This is the left half of the skirt of a welded bracket that holds a robot arm out from its lift. The right half mirrors it and meets it at the front, on the centreline.

Datum: the arm's upright axis, at the underside of the 10 mm top plate. The plate's left edge runs from 76 mm left, 406 mm behind the axis, to 101 mm left, 43 mm ahead, then slants to 43 mm left, 101 mm ahead, and goes straight across. A back plate, 150 mm wide, has its front face 406 mm behind the axis. A belly cover closes the bottom; its plane lies 69 mm below the datum at the axis and falls 18° toward the back.

At the back plate the bracket carries 415 N m. The finished bracket needs a point on each side to hang from during coating, which is closed afterwards. 300 a year.

One bent sheet can follow the plate's edge from the back to the centreline, so the skirt needs no corner welds. S235, 3 mm thick, is laser-cut and bent twice with a 3 mm inside radius. It stays 1 mm inside the plate's straight edges, and 1.4 mm at the slant, which leaves a ledge for the weld.

The lower edge follows the belly's 18° slope. The side is therefore about 201 mm high at the back plate, where the bending moment is greatest, and 36.5 mm at the front. Two such sides alone have a section modulus of 2 x 3 x 201² / 6 = 40,400 mm³ at the root. With 415 N m that gives 10 MPa. Toward the arm the sides lose section modulus faster than the moment falls, so the stress rises. But even the full 415 N m at the arm's axis, where the sides are 69 mm high and have 2 x 3 x 69² / 6 = 4,760 mm³, would give only 87 MPa. S235 yields at 235 MPa, so the thickness leaves plenty for welding and knocks.

An M5 thread in the flank, 14 mm from the back and 43 mm below the top edge, takes the coating hook. A short screw closes it later.

The model, in build123d:

```python
"""Bracket left side.

The arm's axis is x = y = 0, and the datum, the top plate's underside, lies at z = 990. The back is toward +y, left toward -x.
"""

from collections import namedtuple
from functools import cache
from math import radians, tan
from build123d import *

BASE_Z = 1000
PITCH = {3: 0.5, 4: 0.7, 5: 0.8, 6: 1, 8: 1.25, 10: 1.5, 12: 1.75}
CARRIAGE_FRONT = 416
BRACKET_BACK, BRACKET_TOP_T, BRACKET_SHEET, BELLY_Z, BELLY_SLOPE = CARRIAGE_FRONT - 10, 10, 3, 921, 18
BRACKET_SIDE, SIDE_SCREW = [(-75, BRACKET_BACK), (-100, -42), (-42, -100), (0, -100)], (14, 947)
UP = (0, 0, 1)
Bore = namedtuple("Bore", "at along d depth kind pitch", defaults=("drill", None))
Leg = namedtuple("Leg", "start way length turn")


def chamfered(corners):
    """An outline whose corners (a, b, size) are broken by that size."""
    points = []
    for k, corner in enumerate(corners):
        here = Vector(corner[:2])
        sides = [Vector(corners[(k + step) % len(corners)][:2]) - here for step in (-1, 1)]
        spots = [here + side.normalized() * corner[2] for side in sides] if len(corner) > 2 else [here]
        points += [(round(p.X, 4), round(p.Y, 4)) for p in spots]
    return points


def outline(corners):
    """A face whose corners (x, y, radius) are rounded."""
    with BuildSketch() as sketch:
        with BuildLine():
            Polyline([c[:2] for c in corners], close=True)
        make_face()
        for corner in corners:
            if len(corner) > 2:
                fillet(sketch.vertices().sort_by_distance((*corner[:2], 0))[0], corner[2])
    return sketch.sketch


def turned(profile):
    """The body of an (r, z) profile about the z axis."""
    with BuildPart() as body:
        with BuildSketch(Plane.XZ):
            add(outline(chamfered(profile)))
        revolve(axis=Axis.Z)
    return body.part


def tap_drill(hole):
    """Size and depth of the drilling under a thread or a reamer."""
    if hole.kind == "ream":
        return hole.d - 0.2, hole.depth + 1
    pitch = hole.pitch or PITCH[hole.d]
    return round(hole.d - pitch + 0.001, 1), hole.depth + 1.6 * pitch


@cache
def hole_body(d, depth, kind, pitch):
    profile = [(0, 0), (d / 2, 0), (d / 2, depth)]
    if kind == "tap":
        core, deep = tap_drill(Bore(None, None, d, depth, kind, pitch))
        profile += [(core / 2, depth), (core / 2, deep)]
    return turned([*profile, (0, profile[-1][1])])


def drill(holes):
    """Takes the holes out of the part that is being built."""
    if holes:
        add([facing(h.at, h.along) * hole_body(*h[2:]) for h in holes], mode=Mode.SUBTRACT)


def facing(at, way):
    return Plane(origin=at, z_dir=way).location


def legs(path, t):
    """The straight legs of a sheet whose outside follows path, turning left; the inner radius is one thickness."""
    points = [Vector(p) for p in path]
    ways = [(b - a).normalized() for a, b in zip(points, points[1:])]
    turns = [0, *(a.get_angle(b) for a, b in zip(ways, ways[1:])), 0]
    back = [2 * t * tan(radians(turn / 2)) for turn in turns]
    return [Leg(points[k] + way * back[k], way, (points[k + 1] - points[k]).length - back[k] - back[k + 1], turns[k + 1]) for k, way in enumerate(ways)]


def folded(path, t, lows, top, holes=(), corner=0):
    """A sheet with upright bends; lows: its lower edge at each point of the path; corner: the radius of its four corners."""
    with BuildPart() as sheet:
        for leg, z0, z1 in zip(legs(path, t), lows, lows[1:]):
            inward = Vector(UP).cross(leg.way)
            with BuildSketch(Plane(leg.start, leg.way, -inward)):
                Polygon((0, z0), (leg.length, z1), (leg.length, top), (0, top), align=None)
            extrude(amount=-t)
            if leg.turn:
                end = leg.start + leg.way * leg.length
                with BuildSketch(Plane(end, inward, leg.way)):
                    Polygon((0, z1), (t, z1), (t, top), (0, top), align=None)
                revolve(axis=Axis(end + inward * 2 * t, UP), revolution_arc=leg.turn)
        if corner:
            fillet([sheet.edges().sort_by_distance((*path[k], z)).filter_by(lambda e: e.length < t + 0.01)[0] for k in (0, -1) for z in (lows[k], top)], corner)
        drill(holes)
    return sheet.part


def belly_z(y):
    return BELLY_Z - y * tan(radians(BELLY_SLOPE))


def bracket_side(side):
    """The left (-1) or right (1) half of the bracket's skirt, as the sizes of folded()."""
    path = BRACKET_SIDE if side < 0 else [(-x, y) for x, y in BRACKET_SIDE[::-1]]
    flank = legs(BRACKET_SIDE, BRACKET_SHEET)[0]
    at, inward = flank.start + flank.way * SIDE_SCREW[0], Vector(UP).cross(flank.way)
    hanger = Bore((-side * at.X, at.Y, SIDE_SCREW[1]), (-side * inward.X, inward.Y, 0), 5, BRACKET_SHEET, "thread")  # the bracket hangs by it in coating; a screw then shuts it
    return path, BRACKET_SHEET, [belly_z(y) for _, y in path], BASE_Z - BRACKET_TOP_T, [hanger]


side = -1

result = folded(*bracket_side(side))
```
